Dust and splashes (IP54) must be kept out of the 0.9 mm seam where a robot joint turns. Behind the seam, the fixed housing has a seat of 113 mm bore and 5 mm depth, which ends at a ledge of 111 mm bore. Inside it turns the gear's ground steel ring, 110 mm in diameter, at up to 180°/s, or 0.17 m/s at the surface. The housing is slid over the ring from above on assembly, and off again for service. Grease is present, drag should be small, and 4,500 are used each year.

Only 1.5 mm lies between seat and ring, too little for a standard shaft seal with a metal case. I mould a plain lip ring in NBR, which bears grease and is soft enough for a light touch.

A band 1.8 mm high is bonded into the seat, against the ledge; its 112.94 mm diameter leaves a thin line for adhesive. From there a lip about 0.9 mm thick at its root reaches toward the seam, so it meets dirt at the entrance and wipes it outward.

Free, the lip measures 109.4 mm, so the 110 mm ring bends it back by 0.3 mm all round. That keeps contact if ring and housing are slightly off centre, yet drags little. Behind the lip the section is cut away from the seat, which gives it room to bend. At 0.17 m/s on a ground, greased surface I expect slow wear, but life needs a test.

The model, in build123d:

```python
"""Large seam seal. Bonded in the housing's skirt. Its greased lip, drawn free, faces the seam and runs on the gear's ground outer ring"""

import math
from build123d import *

WIPER, WIPER_GAP, WIPER_BITE = 5, 1.5, 0.3  # the lip seal behind each seam: depth of its seat, room round the gear, and how far its lip is bent back
CORD, THIN_CORD, SQUEEZED = 1.5, 1, 0.8  # O-ring sections, and the share that their seats leave
BOND = 0.06
CAP_LAP = 1.6
CARRIER = 3
SPACER = 4
MOTOR_HUB = 3
READER_HEIGHT = 7.5
TUBE_COLLAR_H = 1
BUSH = 2.6
PAIR_BORE, BUSH_WALL = 1.7, 1.1  # a bush has one bore for the supply and one for the data pair
PITCH = {2: 0.4, 2.5: 0.45, 3: 0.5, 4: 0.7, 6: 1, 8: 1, 10: 0.75, 20: 1.5}


class JointSize:
    """One size of joint. z runs from the face that the output bolts to toward the cap; x points along the housing's branch."""

    def __init__(self, **sizes):
        vars(self).update(sizes)
        self.step = 360 / self.bolts
        self.wave_z = self.spline_top - 0.5 - self.wave_h
        self.seal_z = self.spline_top + 1
        self.front_z = self.seal_z + self.seal_h + 0.5
        self.stator_z = self.front_z + self.bearing_h + 0.5 + self.winding
        self.rear_z = self.stator_z + self.stack + self.winding + 0.5
        self.case_top = self.rear_z + 1.5
        self.plate_top = self.case_top + self.plate
        self.web_top = self.plate_top + self.web
        self.encoder_z = self.plate_top + self.brake_h + 0.5
        self.carrier_z = self.encoder_z + READER_HEIGHT
        self.ring_seat = self.encoder_z + MOTOR_HUB + 0.5 + TUBE_COLLAR_H
        self.pillar = round(self.carrier_z - self.plate_top)
        self.board_z = self.carrier_z + CARRIER + SPACER
        self.bush_z = self.board_z - 0.2 - BUSH
        self.top = self.length - self.ring_h
        self.cap_seat_d = self.lip_d + CAP_LAP + 2 * SQUEEZED * CORD
        self.wiper_seat_d = self.gear_d + 2 * WIPER_GAP
        self.bore = self.d - 2 * self.wall
        self.tube_bore = self.tube_d - 2
        self.bush_hole, self.tube_bearing_d = self.tube_bore - 0.4, self.tube_d + 6
        self.orings = {"output": (self.brim_d + 2, CORD), "gear": (self.flex_d + 2, THIN_CORD), "cap": (self.lip_d + 1, CORD)}
        self.nose_d, self.track_d, self.tail_d = self.shaft_d - 2, self.shaft_d - 1, self.shaft_d - 0.5
        self.flats, self.end_d = self.shaft_d - 1.8, self.shaft_d - 2.2
        self.reader_r = self.tube_d / 2 + 4
        self.guide_z = self.carrier_z + CARRIER - self.guide_pin
        self.supply_x, self.pair_x = (PAIR_BORE + BUSH_WALL) / 2, -(self.bundle + BUSH_WALL) / 2
        self.motor_angle = self.guide_angle + 270


LARGE = JointSize(
    name="Large", d=116, length=138, branch_z=74, face=64, crotch=(6, 1.5), cap_d=94, ring_h=4, cap_circle=104, cap_m=2.5, cap_screw=6,
    wall=4, skirt_bore=111, throat=84, flange=14, web=6, pilot=4, lip_d=94, lip_h=9,
    gear=25, gear_d=110, gear_h=20, bolt_circle=102, bolts=12, m=4, brim_d=88, flex_d=61, wave_h=10,  # size 25 hat-type gear unit
    spline_d=85, spline_top=34, spline_circle=77, spline_angle=0, case_d=93, plate_d=94, plate=9, screws=(30, 55, 14),
    web_circle=86, web_angles=(20.5, 69.5, 80.5), web_pins=((43, 9.5), (43, 170.5)), torque_pin=12,
    stator_d=70, stack=22, winding=4, rotor_d=40, seat_d=28, shaft_bore=20, tube_d=17, tube_seat=16, tube_bearing=6703, bundle=4,
    bearing=6805, shaft_d=25, inner_ring=28.8, bearing_d=37, bearing_h=7, seal_d=32, seal_h=4,
    brake_d=72, brake_h=14, brake_circle=60, brake_m=3, brake_screw=16, brake_angle=140, reader_angle=180,
    guide_pin=40, guide_r=41.5, guide_angle=50, pillar_circle=82, pillar_angle=40, pillar_flats=6, board_m=3,
    deck=72, deck_r=12.5, notch=(32, 10), lead_slot=6, board_hole=14)


def chamfered(profile):
    """Corners (diameter, z) or (diameter, z, chamfer) of a half section, as points (radius, z)."""
    corners = [Vector(p[0] / 2, p[1]) for p in profile]
    points = []
    for k, (p, here) in enumerate(zip(profile, corners)):
        sides = corners[k - 1], corners[(k + 1) % len(corners)]
        points += [here + (side - here).normalized() * p[2] for side in sides] if len(p) > 2 else [here]
    return [(p.X, p.Y) for p in points]


def section(profile):
    with BuildSketch(Plane.XZ) as sketch:
        Polygon(*chamfered(profile), align=None)
    return sketch.sketch


def drill_size(h):
    """Diameter and full depth of the drill that goes first."""
    if h.kind == "tap":
        return h.d - PITCH[h.d], h.depth + 2.5 * PITCH[h.d]
    return (h.d - 0.2, h.depth + 0.7) if h.kind == "ream" else (h.d, h.depth)


def drill(patterns):
    for h in patterns:
        profile = [(h.d, -h.depth), (h.d, 0), (0, 0)]
        if h.seat:
            profile[1:2] = [(h.d, -h.seat[1]), (h.seat[0], -h.seat[1]), (h.seat[0], 0)]
        if h.sink:
            profile[1:2] = [(h.d, (h.d - h.sink) / 2), (h.sink, 0)]
        core, depth = drill_size(h)
        point = [(0, -depth - core / 2 / math.tan(math.radians(70))), (core, -depth), (core, -h.depth)]
        cutter = Solid.revolve(section((point if h.blind else [(0, -h.depth)]) + profile).face(), 360, Axis.Z)
        with Locations(h.face), Locations(*h.points):
            add(cutter, mode=Mode.SUBTRACT)


def seam_seal_profile(j):
    back, lip = j.wiper_seat_d - BOND, j.gear_d - 2 * WIPER_BITE
    root = WIPER - 1.8
    return [(lip + 0.8, 0.2), (lip + 2, 0.2), (lip + 2.9, root), (back, root), (back, WIPER, 0.2), (lip + 1.2, WIPER), (lip + 1.1, root), (lip, 0.9)]


j = LARGE
profile = seam_seal_profile(j)
holes = ()

with BuildPart() as piece:
    revolve(section(profile), Axis.Z)
    drill(holes)

result = piece.part
```
